Job: close the back of a 50,000-a-year encoder against dust (IP50), screen its circuit, and anchor its cable.

Datum: the body's front face, z to the rear; angles from the optics. The body has a flange 40 across up to z 6, then a step 37.85 across up to z 13, with three radial M2 threads at z 9.5, at 0°, 120° and 240°, their mouths countersunk to 2.8 at 90°. Boards 37.4 across lie behind it. A fixed sleeve ends at z 30.5, where the turning shaft steps from 11 down to 10 across and runs on to z 32; nothing may rub on it.

The cable leaves sideways at z 24.5, 145°, through a rubber grommet with a 6.5 neck. A 7 mm flange on the cable bears outwards behind it with up to 30 N.

Outside, machine screws pass along the housing and come within 20.2 of the axis. The rear has to stay ahead of z 37.5.

A cup this deep would waste most of a bar if it were turned: about 4 of 32 cm³ would remain. At this volume it is deep-drawn from 1 mm DC01 steel, which can also screen the circuit if its screws earth it through the paint, then zinc plated and painted.

The outside is 40, so the machine's screws pass with 0.2 to spare. The 38 inside slides on the step with 0.075 a side. The bottom has a 3.5 outer radius, 2.5 inside, for the draw.

The end wall lies at z 31 to 32. Its 10.6 hole leaves 0.3 round the shaft's end and overlaps the 11 mm step inside it, so dust has no straight way in and nothing rubs.

The cable hole is 6.3: it squeezes the grommet's neck and is smaller than the 7 mm flange. Three 2.8 holes are countersunk to 4.4, which lets the M2 heads lie about flush; they are 1.2 deep, so their tips reach about 0.1 into the countersinks in the body. All side holes are made after drawing, as they would stretch in it.

The part in OpenSCAD (millimetres):

```openscad
// Cover.

$fn = 180;

HOUSING_D = 40;
HOUSING_L = 32;
FLANGE_L = 6;
COVER_R = 3.5;
COVER_Z = FLANGE_L + 0.2;
COVER_T = 1;
COVER_SCREW_Z = 9.5;
COVER_SINK_D = 4.4;
COVER_HOLE_D = 2.8;
COVER_SCREW_ANGLES = [0, 120, 240];
END_HOLE_D = 10.6;
CABLE_Z = 24.5;
CABLE_ANGLE = 145;
GROMMET_HOLE_D = 6.3;
HOLE_DEPTH = 3;
eps = 0.01;

// A place whose z points away from the axis.
module radial(r, angle, z) {
    rotate([0, 0, angle])
        translate([r, 0, z])
            rotate([0, 90, 0])
                children();
}

// The cover's outer form, or its inner one a wall further in.
module make_cup(inset, start = COVER_Z) {
    r = HOUSING_D / 2 - inset;
    top = HOUSING_L - inset;
    fillet = COVER_R - inset;
    rotate_extrude()
        polygon(concat(
            [[0, start], [r, start]],
            [for (i = [0 : 24])
                let (a = i * 90 / 24)
                [r - fillet + fillet * cos(a), top - fillet + fillet * sin(a)]],
            [[0, top]]
        ));
}

// A 90 degree countersink and its through hole, going down from z = 0.
module countersunk_hole() {
    sink_r = COVER_SINK_D / 2;
    translate([0, 0, -HOLE_DEPTH])
        cylinder(d = COVER_HOLE_D, h = HOLE_DEPTH + eps);
    translate([0, 0, -sink_r])
        cylinder(r1 = 0, r2 = sink_r + eps, h = sink_r + eps);
}

difference() {
    make_cup(0);
    make_cup(COVER_T, COVER_Z - eps);

    translate([0, 0, COVER_Z])
        cylinder(d = END_HOLE_D, h = HOUSING_L - COVER_Z + 1);

    radial(HOUSING_D / 2, CABLE_ANGLE, CABLE_Z)
        translate([0, 0, -HOLE_DEPTH])
            cylinder(d = GROMMET_HOLE_D, h = HOLE_DEPTH + eps);

    for (a = COVER_SCREW_ANGLES)
        radial(HOUSING_D / 2, a, COVER_SCREW_Z)
            countersunk_hole();
}
```
